We need the deck of a benchtop liquid handler. Measure from the rear left corner of its top face, x forward and y to the right, in mm.

- Cabinet: M4 screws from above at x 37 and 407, y 33 and 123; also (462, 29), (462, 137) and an earth screw at (52, 73).
- Injection module: M4 from above at (18, 668) and (18, 818).
- Upright: M6 screws from below at (35, 863) and (127, 863).
- Lift-out tray, 395 x 650, centred on (404.5, 543). Its two dowels point down at (519.5, 233) and (519.5, 853), 11 across and 4 long.
- Two bars, 40 wide and 25 deep, run underneath from y 9 to 905 at x 84 and 526. They carry the feet and should not show.

The instrument may weigh 55 kg, and everything except this piece comes to about 42 kg. It is wiped with 70% ethanol. We build 300 a year.

Weight decides the material. A 610 x 914 x 4 mm plate weighs 6.0 kg in aluminium and 17.5 kg in steel, and 42 + 17.5 kg is over the limit. I use 5052-H32, which bends and welds well, laser-cut, folded and powder-coated.

The tray also needs the 4 mm thickness. Its dowels are 4 mm long and stand over the front bar, so in a thinner plate they would land on the bar and hold the tray up. Even in this one they reach right down to the bar, with no gap for the sheet's tolerance. I am asking the tray's designer to shorten them to 3.5 mm, which leaves 0.5 mm here but would still be too long for a 3 mm plate.

The edges fold down into 30 mm skirts. They stiffen the plate and hide the 25 mm bars. With a 4 mm inside radius the flat ends 8 mm from the edge, at x = 602, just where the tray ends. The skirts stop short of each corner, where a rounded piece is welded in.

The M4 holes are tapped through the plate, so nobody has to hold nuts underneath. One dowel enters an 11.2 mm hole. The other enters a slot 15 mm long, which absorbs error in their 620 mm spacing.

The tapped holes, the dowel hole and the slot are masked before the plate is coated, and stay bare. A coat of 0.1 mm on each side would take up the dowels' 0.2 mm of play, and coat in the earth screw's thread could leave the deck unearthed. The bare aluminium in them withstands the ethanol.

The part in build123d (millimetres):

```python
"""Base."""

from collections import namedtuple
from build123d import *

X, Y, Z = Vector(1, 0, 0), Vector(0, 1, 0), Vector(0, 0, 1)
CUT, BOTH = Mode.SUBTRACT, (-1, 1)
UNF = 6.35  # 1/4-28 flat-bottom port
PITCH = {3: 0.5, 4: 0.7, 5: 0.8, 6: 1, UNF: 0.907, 8: 1.25, 12: 1.5}
CORE = {3: 2.5, 4: 3.3, 5: 4.2, 6: 5, UNF: 5.5, 8: 6.8, 12: 10.5}
CLEAR = {3: 3.4, 3.5: 3.9, 4: 4.5, 5: 5.5, 6: 6.6}
COUNTERBORE = {3: 6.5, 4: 7.5, 5: 9, 6: 11}
HEADS = {"ISO4762": {3: (5.5, 3), 4: (7, 4), 5: (8.5, 5), 6: (10, 6)}, "ISO7045": {3: (5.6, 2.4), 4: (8, 3.1)},
         "ISO7380": {3: (5.7, 1.65), 4: (7.6, 2.2)}, "TAPPING": {3.5: (6.6, 2.9)}}
BASE_D, BASE_W, BASE_H, BASE_T, DECK = 610, 914, 30, 4, 48
SHEET = 2
CAB_W = 142
SEAM = 304
SIDE, INSIDE = CAB_W / 2, CAB_W / 2 - SHEET
NOSE = 529
COVER_T = 4
COVER_FLOOR = 10
BOARD_SIZE, BOARD_HOLES, STANDOFF_H = (200, 130, 1.6), (94, 118), 10
BEAM_L = 694
BEAM_H = 136
BEAM_BACK = 8
BEAM_T = 4
BEAM_PORTS = (44, 82, 94)  # middle and pitches
UPRIGHT = (132, 30, 282)
ARM_L, ARM_W, ARM_H, ARM_T, ARM_SEAT = 464, 60, 54, 3, -24
CARRIAGE_L = 63
CARRIAGE_H = 76
PLATE_T = 6
X_SCREW = 32
CHAIN_R = 25
CHAIN_AT = (20, 350)
Y_CARRIAGE_L = 62
Y_CARRIAGE_SIDE = 20
CLAMP_FACE = 40
CLAMP_H = 46
JAW_T = 6
Y_RANGE = (-4, 336)
HEIGHT_RANGE = (-158, 1)
NUT_FLANGE = 4
STATION_Y = Y_RANGE[0] + 2  # rinse well and ports lie short of the stop
Guide = namedtuple("Guide", "width height top block_w block_l")
WIDE_21, WIDE_12 = Guide(37, 11, 21, 68, 59), Guide(24, 8.5, 14, 40, 60)
NEMA17, NEMA23 = (42.3, 31, 22), (56.4, 47.14, 38.1)  # face, hole pitch, pilot
COLUMN_D, COLUMN_W, COLUMN_H, COLUMN_T, END_T = 72, 52, 324, 4, 5
SLOT_Y = -3
BELT_X = -4
BELT_Y = 10.5
DRIVE_Z = 50
IDLER_Z = 303.5
PULLEY_D = 13.6
BELT_T = 1.2
BELT_PLATE = (18.6, 19, 5)
BELT_BACK = BELT_X + PULLEY_D / 2 + BELT_T
SLIDE_Z = 229
SLIDE_FRONT = 29
HOLDER_X = (40, 61)
HOLDER_H = 40
PROBE_AT = (47, -11)
BOX_BACK = -57
THIN = 1.5
PLATE_BACK = -15
PLATE_Z = (-240, 60)
EAR_T = 6
THRUST_H = 5
FINGER_TOP = -109
FINGER_H = 8
PUMP_SCREW, PUMP_RAIL_Y, SHELF, ANGLE = -42, 32, -192, (50, 30, 5, 68)
PIN_FLANGE = 11
INJECTOR_D = 165
INJECTOR_W = 190
INJECTOR_LIP = 14
INJECTOR_VALVE = (44, 40)
BAR_T = 12
BASE = Pos(0, 0, DECK)
CAB = Pos(7, 83, DECK)
BEAM = CAB * Pos(41, SIDE, 208)
POST = Pos(81, BEAM.position.Y + BEAM_L, DECK)
ARM = BEAM * Pos(WIDE_21.top + CARRIAGE_L + PLATE_T, 42, 0)
CARRIAGE = ARM * Pos(56, 0, 0)
COLUMN = CARRIAGE * Pos(0, CLAMP_FACE + COLUMN_W / 2, -24)
SLIDE = COLUMN * Pos(0, 0, SLIDE_Z)
CAP = COLUMN * Pos(0, 0, COLUMN_H)
PROBE = SLIDE * Pos(*PROBE_AT, 0)
PUMP = CAB * Pos(NOSE - COVER_T + 1, 0, 254)
PUMP_SLIDE = PUMP * Pos(PUMP_SCREW, 0, FINGER_TOP - FINGER_H)
TRAY = Pos(404.5, 543, DECK)
RINSE = Pos(PROBE.position.X + STATION_Y, 362, DECK + SHEET)
INJECTOR = Pos(107.5, 743, DECK)
BAR = Pos(RINSE.position.X, POST.position.Y, 163)


def on(origin, way, *points):
    """Places at points of a sub-assembly, their z pointing out of the face."""
    return [origin * Plane(p, Y if abs(way.X) > 0.5 else X, way).location for p in points]


def grid(place, dx, dy, nx=2, ny=2):
    return [place * Pos((i - (nx - 1) / 2) * dx, (j - (ny - 1) / 2) * dy) for i in range(nx) for j in range(ny)]


FLIP = Rot(180, 0, 0)
[X_RAIL] = on(BEAM, X, (0, BEAM_L / 2, 0))
[X_BLOCK] = on(BEAM, X, (0, ARM.position.Y - BEAM.position.Y, 0))
[X_MOTOR] = on(BEAM, Y, (X_SCREW, -SHEET, 0))
[X_NUT] = on(BEAM, Y, (X_SCREW, ARM.position.Y - BEAM.position.Y + ARM_W / 2, 0))
[X_BEARING] = on(BEAM, Y, (X_SCREW, BEAM_L + UPRIGHT[1], 0))
[Y_RAIL], [Y_BLOCK] = on(ARM, Y, (222, ARM_SEAT, 0)), on(CARRIAGE, Y, (0, ARM_SEAT, 0))
[Y_MOTOR], [Y_NUT] = on(ARM, X, (-PLATE_T, 0, 0)), on(CARRIAGE, -X, (-Y_CARRIAGE_L / 2, 0, 0))
[Z_MOTOR, IDLER] = on(COLUMN, -Y, (BELT_X, COLUMN_W / 2, DRIVE_Z), (BELT_X, COLUMN_W / 2 - COLUMN_T, IDLER_Z))
[BELT_CLAMP] = on(SLIDE, -X, (BELT_BACK, BELT_Y, 40))
PUMP_RAIL, PUMP_BLOCK = [p * Rot(0, 0, 90) for p in on(PUMP, -X, (PLATE_BACK, PUMP_RAIL_Y, -125), (PLATE_BACK, PUMP_RAIL_Y, FINGER_TOP - FINGER_H + 20))]
PUMP_MOTOR, PUMP_NUT = PUMP * Pos(PUMP_SCREW, 0, SHELF - ANGLE[2]), PUMP_SLIDE * Pos(0, 0, WIDE_12.block_w) * Rot(0, 0, 55)
VALVE_MOTOR, ROTOR = on(PUMP, X, (PLATE_BACK, 0, 0), (THRUST_H / 2, 0, 0))
BOARD, SUPPLY = on(CAB, -Y, (270, SIDE - STANDOFF_H, 110), (270, INSIDE, 237))  # the supply hangs on the wall, high above spills
CHAIN_ENDS = [BEAM * Pos(*CHAIN_AT, BEAM_T - BEAM_H / 2),
              BEAM * Pos(CHAIN_AT[0] + 2 * CHAIN_R, ARM.position.Y - BEAM.position.Y + 4, -CARRIAGE_H / 2) * Rot(0, 180, 0)]
[CONDUIT_CLIP] = on(BEAM, -X, (-BEAM_BACK, 398, 35))
[Z_SENSOR], [PUMP_SENSOR] = on(COLUMN, X, (COLUMN_T - COLUMN_D / 2, -6, 278)), on(PUMP, -X, (PLATE_BACK, 0, FINGER_TOP + 1.5))
[LAMP], EARTH = on(CAB, X, (NOSE - COVER_T, -29, 314)), CAB * Pos(45, -10, SHEET)
[PUMP_EARTH] = on(PUMP, -X, (PLATE_BACK, -32, -50))
DOWEL_HOLES = grid(TRAY * Pos(115, 0), 0, 620, 1)
[INJECTION_VALVE] = on(INJECTOR, X, (INJECTOR_D / 2 - SHEET, *INJECTOR_VALVE))
BRACKET = COLUMN * Pos(46, COLUMN_W / 2 + 41, DRIVE_Z)
[BOX_FACE] = on(CAP, -X, (BOX_BACK, 0, -35))
Screws = namedtuple("Screws", "standard d length grip places")
SCREWS = {
    "Chassis screw": Screws("ISO7045", 4, 6, SHEET, grid(CAB * Pos(215, -5, 0), 370, 90)),
    "Side screw": Screws("ISO7045", 4, 8, SHEET, on(CAB, -Y, *[(12.5, -INSIDE, 31 + 112 * k) for k in range(3)])),
    "Cover screw": Screws("ISO7045", 4, 8, SHEET, [p for s in BOTH for p in on(CAB, Y * s, *[(36 + 185 * k, s * INSIDE, SEAM + 8) for k in range(3)])]),
    "Front cover screw": Screws("ISO4762", 4, 16, COVER_FLOOR, grid(CAB * Pos(455, 0, 0), 0, 108, 1)),
    "Lip screw": Screws("TAPPING", 3.5, 9.5, SHEET, on(CAB, Y, (422, INSIDE, 13))),
    "Stud screw": Screws("ISO4762", 5, 12, SHEET, on(CAB, -Y, (52, SIDE, 362), (404, SIDE, 362))),
    "Bond screw": Screws("ISO7045", 4, 8, 0.8, [PUMP_EARTH]),
    "Earth screw": Screws("ISO7045", 4, 8, SHEET + 0.8, [EARTH * Pos(0, 0, -SHEET)]),
    "Board screw": Screws("ISO7045", 3, 6, BOARD_SIZE[2], grid(BOARD, *BOARD_HOLES, 3)),
    "Upright screw": Screws("ISO4762", 6, 16, BASE_T, grid(POST * Pos(0, UPRIGHT[1] / 2) * FLIP, 92, 0, 2, 1)),
    "Beam screw": Screws("ISO4762", 6, 16, SHEET, grid(on(BEAM, -Y, (BEAM_PORTS[0], 0, 0))[0], *BEAM_PORTS[1:])),
    "Beam end screw": Screws("ISO4762", 6, 35, 23, grid(on(BEAM, Y, (BEAM_PORTS[0], BEAM_L, 0))[0], *BEAM_PORTS[1:])),
    "X rail screw": Screws("ISO4762", 4, 12, 5.7, grid(X_RAIL, 50, 22, 13)),
    "X block screw": Screws("ISO4762", 5, 25, 19, grid(X_BLOCK * Pos(0, 0, WIDE_21.top), 29, 60)),
    "X motor screw": Screws("ISO4762", 4, 10, 5, grid(X_MOTOR * FLIP, NEMA23[1], NEMA23[1])),
    "X nut screw": Screws("ISO4762", 3, 10, NUT_FLANGE, grid(X_NUT, 0, 22, 1)),
    "End bearing screw": Screws("ISO7380", 4, 12, 4, grid(X_BEARING, 0, 32, 1)),
    "Chain screw": Screws("ISO7380", 3, 6, 2, [p for end in CHAIN_ENDS for p in grid(end * Pos(0, -30.5), 9, 0, 2, 1)]),
    "Conduit screw": Screws("ISO7045", 4, 6, 1, [CONDUIT_CLIP * Pos(14, 0)]),
    "Arm plate screw": Screws("ISO4762", 4, 16, PLATE_T, grid(Y_MOTOR, 68, 40)),
    "Arm screw": Screws("ISO4762", 4, 20, PLATE_T, grid(on(ARM, -X, (0, 0, 0))[0], 51, 40)),
    "Arm cap screw": Screws("ISO7380", 3, 8, ARM_T, on(ARM, -Z, *[(ARM_L - 5, s * 14, ARM_T - ARM_H / 2) for s in BOTH])),
    "Y rail screw": Screws("ISO4762", 4, 10, 4, grid(Y_RAIL, 40, 0, 10, 1)),
    "Y block screw": Screws("ISO4762", 3, 20, 17, grid(Y_BLOCK * Pos(0, 0, WIDE_12.top), 28, 28)),
    "Y motor screw": Screws("ISO4762", 3, 10, PLATE_T, grid(Y_MOTOR, NEMA17[1], NEMA17[1])),
    "Y nut screw": Screws("ISO4762", 3, 10, NUT_FLANGE, grid(Y_NUT, 0, 22, 1)),
    "Z clamp screw": Screws("ISO4762", 4, 20, 13, grid(on(CARRIAGE, Y, (0, Y_CARRIAGE_SIDE, 0))[0], 46, 12)),
    "Jaw screw": Screws("ISO4762", 4, 16, JAW_T + 1, on(CARRIAGE, X, (COLUMN_D / 2 - 1, 35.5, 0))),
    "Stop screw": Screws("ISO4762", 3, 5, 0, on(CARRIAGE, -Y, (-3, CLAMP_FACE, (CLAMP_H + HEADS["ISO4762"][3][0]) / 2 - HEIGHT_RANGE[0]))),
    "Z motor screw": Screws("ISO4762", 4, 10, 5, grid(Z_MOTOR * FLIP, NEMA23[1], NEMA23[1])),
    "Idler screw": Screws("ISO7380", 4, 8, COLUMN_T, [IDLER * FLIP]),
    "Belt screw": Screws("ISO4762", 3, 10, BELT_PLATE[2], grid(BELT_CLAMP, 13, 0, 2, 1)),
    "Holder screw": Screws("ISO4762", 3, 40, HOLDER_X[1] - SLIDE_FRONT + 0.5, grid(on(SLIDE, X, (SLIDE_FRONT, SLOT_Y, HOLDER_H / 2))[0], 0, 22, 1)),
    "Column cap screw": Screws("ISO7380", 4, 16, END_T + THIN, on(CAP, Z, (-3, -19, 0), (26, 19, 0))),
    "Z foot screw": Screws("ISO7380", 4, 12, 2.5, on(COLUMN, -Z, (-3, -19, 0), (26, 19, 0))),
    "Spring clip screw": Screws("ISO7045", 3, 6, THIN + 0.6, [BOX_FACE * Pos(0, 0, -THIN)]),
    "Bracket screw": Screws("ISO7380", 3, 6, THIN, grid(Z_MOTOR * Pos(0, 0, -41) * FLIP, 0, 32, 1)),
    "Solenoid screw": Screws("ISO7380", 3, 6, THIN, on(BRACKET, -X, (0, -27, -16), (0, -27, 6))),
    "Pump screw": Screws("TAPPING", 3.5, 13, 6, grid(on(PUMP, -X, (PLATE_BACK + 6, 0, sum(PLATE_Z) / 2))[0], 70, 284)),
    "Pump rail screw": Screws("ISO4762", 4, 10, 4, grid(PUMP_RAIL, 40, 0, 3, 1)),
    "Pump block screw": Screws("ISO4762", 3, 12, 9, grid(PUMP_BLOCK * Pos(0, 0, WIDE_12.top), 28, 28)),
    "Pump nut screw": Screws("ISO4762", 3, 10, NUT_FLANGE, grid(PUMP_NUT, 0, 22, 1)),
    "Pump motor screw": Screws("ISO4762", 3, 10, ANGLE[2], grid(PUMP_MOTOR, NEMA17[1], NEMA17[1])),
    "Angle screw": Screws("ISO4762", 4, 12, ANGLE[2], grid(on(PUMP, -X, (PLATE_BACK, 0, SHELF - 22))[0], 54, 0, 2, 1)),
    "Valve motor screw": Screws("ISO4762", 3, 8, 2, grid(VALVE_MOTOR * Rot(0, 0, 90) * FLIP, 50, 0, 2, 1)),
    "Valve screw": Screws("ISO4762", 4, 16, EAR_T, on(PUMP, X, (0, -22.5, 0), (0, 22.5, 0))),
    "Pump sensor screw": Screws("ISO7380", 3, 16, 8, grid(PUMP_SENSOR * Pos(0, -22), 0, 20, 1)),
    "Injector screw": Screws("ISO7045", 4, 6, SHEET, grid(INJECTOR * Pos(-(INJECTOR_D + INJECTOR_LIP) / 2, 0), 0, 150, 1)),
    "Injector cover screw": Screws("ISO7045", 4, 8, SHEET, [p for s in BOTH for p in grid(on(INJECTOR, Y * s, (0, s * (INJECTOR_W / 2 - SHEET), 14))[0], 135, 0, 2, 1)]),
    "Injection valve screw": Screws("ISO7380", 4, 10, 2 * SHEET, grid(INJECTION_VALVE, 0, 44, 1)),
    "Port bar screw": Screws("ISO4762", 5, 40, UPRIGHT[1], on(BAR, Y, (-132, 0, -BAR_T / 2), (-99, 0, -BAR_T / 2))),
}


def span(size):
    return size if isinstance(size, tuple) else (-size / 2, size / 2)


def block(x, y, z, mode=Mode.ADD):
    """Each size is (from, to), or a length about the origin."""
    spans = [span(s) for s in (x, y, z)]
    with Locations(tuple(sum(s) / 2 for s in spans)):
        Box(*[abs(b - a) for a, b in spans], mode=mode)


def boss(d, z, places=(Pos(),), origin=Pos(), mode=Mode.ADD):
    with Locations(*[origin.inverse() * p * Pos(0, 0, sum(z) / 2) for p in places]):
        Cylinder(d / 2, abs(z[1] - z[0]), mode=mode)


def hole(d, z, places=(Pos(),), origin=Pos()):
    boss(d, z, places, origin, CUT)


def thread(d, depth, places=(Pos(),), origin=Pos(), blind=True):
    hole(d, (-depth, 0), places, origin)
    if blind:
        hole(CORE[d], (-depth - 3 * PITCH[d], 0), places, origin)


def tapped(origin, *names, through=None):
    for s in map(SCREWS.get, names):
        thread(s.d, through or s.length - s.grip + 1.5, s.places, origin, not through)


def cleared(origin, *names, sunk=0):
    for s in map(SCREWS.get, names):
        hole(CLEAR[s.d], (0, s.grip), s.places, origin)
        if sunk:
            hole(COUNTERBORE[s.d], (s.grip, sunk), s.places, origin)


def flange(corner, out, up, width, leg, t=SHEET, wing=0):
    """A right-angled bend of inside radius t and its leg; corner is the middle of the outer mould line."""
    plane = Plane(corner, out, out.cross(up))
    with BuildPart() as bent:
        with BuildSketch(plane):
            with Locations((-2 * t, 2 * t)):
                Circle(2 * t)
                Circle(t, mode=CUT)
            Rectangle(2 * t, 2 * t, align=(Align.MAX, Align.MIN), mode=Mode.INTERSECT)
        extrude(amount=width / 2, both=True)
        with Locations(plane):
            block((-t, 0), (2 * t, leg), width + 2 * wing)
    add(bent.part)


with BuildPart() as part:
    edge = 2 * BASE_T
    block((edge, BASE_D - edge), (edge, BASE_W - edge), (-BASE_T, 0))
    for s in BOTH:
        flange((BASE_D / 2, BASE_W / 2 * (1 + s), 0), Y * s, -Z, BASE_D - 2 * edge, BASE_H, BASE_T)
        flange((BASE_D / 2 * (1 + s), BASE_W / 2, 0), X * s, -Z, BASE_W - 2 * edge, BASE_H, BASE_T)
    tapped(BASE, "Chassis screw", "Front cover screw", "Earth screw", "Injector screw", through=BASE_T)
    cleared(BASE, "Upright screw")
    hole(PIN_FLANGE + 0.2, (-BASE_T, 0), DOWEL_HOLES[:1], BASE)  # a hole and a slot place the tray; like the threads, they are masked from the coat
    with BuildSketch(BASE.inverse() * DOWEL_HOLES[1]):
        SlotOverall(PIN_FLANGE + 4, PIN_FLANGE + 0.2, rotation=90)
    extrude(amount=-BASE_T, mode=CUT)

result = part.part
```
